Four of these hold a motor driver board above a laboratory bench, one under each corner. With five rigs a year, that is 20.

The board is 1.6 mm thick and weighs about 0.1 kg with its parts. Its corner holes are 3.2 mm, centred 6 mm from both edges, and M3 x 10 cap screws come down through them. Bare tracks may run close to the holes, and solder pins stick out up to 2 mm below the board.

Keep the board at least 10 mm off the bench, so that a stray screw or wire end cannot touch it from below. Nothing should show beyond the board's edge. People press a switch on the board with a finger, say 10 N, and it must not rock. The pieces stand loose on the bench and should not scratch it.

Tracks near the holes call for an insulator, and a bench top for something soft, so I turn these from acetal rod. At 20 a year that is quick work on the lathe.

Each is 8 mm in diameter. Its edge ends 2 mm inside the board's, and its end face gives the corner a flat seat that does not rock. The height is 16 mm. With pins of 2 mm, 14 mm stay free above the bench.

An M3 thread runs right through, so either end can go up. The screw passes 1.6 mm of board and holds in 8.4 mm of plastic, nearly three diameters, which suits a thread in acetal. A finger's 10 N on one pillar spreads over about 33 mm² of end face, or 0.3 MPa. Both ends have 0.3 mm chamfers, inside and out.

The model, in CadQuery:

```python
"""Pillar."""

import cadquery as cq

PILLAR_D = 8
PILLAR_HIGH = 16
BOARD_SCREW = 3


def ring_outline(outside, bore, high, edge=0.3):
    r, b = outside / 2, bore / 2
    return [(b + edge, 0), (r - edge, 0), (r, edge), (r, high - edge), (r - edge, high), (b + edge, high), (b, high - edge), (b, edge)]


pillar = (
    cq.Workplane("XZ")
    .polyline(ring_outline(PILLAR_D, BOARD_SCREW, PILLAR_HIGH))
    .close()
    .revolve(360, (0, 0, 0), (0, 1, 0))
)

result = pillar
```
